One end of a ball screw needs a seat that holds its bearings and its servo motor in line. Each machine has three such drives, so 900 are needed a year.

Datum: the screw's axis and the seat's front face, which looks along the screw.
- Mounting pad: flat, 45 mm below the axis, with M6 threads 14 and 68 mm behind the face, 37.5 mm to each side.
- Bearings: an angular-contact pair, each 15 x 35 x 11 mm, from 2 to 24 mm behind the face. A cap with four M5 screws on a 47 mm circle clamps their outer rings.
- A locknut 26 mm across follows the bearings.
- Coupling: 40 mm across, from 44 to 80 mm. Its clamp screws must be reachable from above.
- Motor: flange at 100 mm, 80 mm square, pilot 70 mm, four M6 screws on a 90 mm circle.
- Thrust: 1.8 kN from the screw; 4.2 kN net toward the motor at the peak of a runaway.
- Width available: 100 mm.

Bearing bore and motor pilot must share one axis, so I make them in one block instead of bolting a motor plate to a bearing block. It is milled from 6061-T6, 100 x 90 x 85 mm.

The 35 mm bore runs 24 mm deep to a shoulder with a 28 mm hole, which lets the locknut through. Behind it a pocket 44 mm wide, open at the top, gives the coupling 2 mm at each side and a key access to its screws. The walls beside it are 8 mm thick. A 16 mm end wall carries the motor, with a pilot recess 4 mm deep.

Beside the bearings and the coupling the body narrows to 60 mm. That leaves feet 18 mm thick, so the M6 screws can be driven from above.

In a runaway 4.2 kN acts 45 mm above the pad. Four M6 screws at about 9 kN each hold 5.4 kN by friction at 0.15, so the block does not slide.

CAD program (CadQuery, mm):

```python
"""Drive housing."""

import math
import cadquery as cq


def pm(half, centre=0):
    return (centre - half, centre + half)


def grid(us, vs):
    return [(u, v) for u in us for v in vs]


def polar(radius, angle):
    return (radius * math.cos(math.radians(angle)), radius * math.sin(math.radians(angle)))


def ring(diameter, count=4, start=45):
    return [polar(diameter / 2, start + 360 * k / count) for k in range(count)]


PITCH = {2: 0.4, 3: 0.5, 4: 0.7, 5: 0.8, 6: 1, 8: 1.25, 10: 1.5}
CLEAR = {2: 2.4, 3: 3.4, 4: 4.5, 5: 5.5, 6: 6.6, 8: 9, 10: 11}
LEAD_IN = 0.5
AXIS_HIGH = 45  # of a ball screw over its pads
HOUSING, HOUSING_FOOT, HOUSING_BODY = (100, 90, 40), 18, 30  # length, width, top; foot flange; half width of the body
HOUSING_SCREWS, CAP_SCREWS, SERVO_SCREWS = grid((14, 68), pm(37.5)), ring(47), ring(90)  # 80 servo flange
SERVO_PILOT = 70
JOURNAL = (2, 24, 38, 60)


def block(xs, ys, zs):
    """A box between limits."""
    size = (xs[1] - xs[0], ys[1] - ys[0], zs[1] - zs[0])
    return cq.Workplane("XY", origin=(xs[0], ys[0], zs[0])).box(*size, centered=False)


def rods(centres, d, ends):
    """Cylinders along X, from one end to the other."""
    return cq.Workplane("YZ", origin=(ends[0], 0, 0)).pushPoints(centres).circle(d / 2).extrude(ends[1] - ends[0])


def tapped(body, centres, m, ends):
    """Blind threads; the core hole runs three pitches deeper."""
    core = round(m - PITCH[m] + 0.001, 1)
    core_end = ends[1] + math.copysign(3 * PITCH[m], ends[1] - ends[0])
    return body.cut(rods(centres, m, ends)).cut(rods(centres, core, (ends[0], core_end)))


long, wide, top = HOUSING
wall = long - 16

side = block((-10, wall), (HOUSING_BODY, wide), (HOUSING_FOOT - AXIS_HIGH, top)).edges("|Z").fillet(8.5)
room = block((30, wall), pm(22), (-24, top)).edges("|Z").fillet(8.5)  # room for the coupling

part = (
    block((0, long), pm(wide / 2), (-AXIS_HIGH, top))
    .cut(side)
    .cut(side.mirror("XZ"))
    .cut(room)
)

# Bores with a lead-in
part = part.cut(rods([(0, 0)], 35, (0, JOURNAL[1]))).faces("<X").edges("%CIRCLE").chamfer(LEAD_IN)
part = part.cut(rods([(0, 0)], 28, (0, 32)))
part = part.cut(rods([(0, 0)], SERVO_PILOT, (long, long - 4))).faces(">X").edges("%CIRCLE").chamfer(LEAD_IN)
part = part.cut(rods([(0, 0)], 42, (long, wall - 9)))

part = tapped(part, CAP_SCREWS, 5, (0, 10))
part = tapped(part, SERVO_SCREWS, 6, (long, long - 10))
part = part.cut(
    cq.Workplane("XY").pushPoints(HOUSING_SCREWS).circle(CLEAR[6] / 2).extrude(AXIS_HIGH, both=True)
)

result = part
```
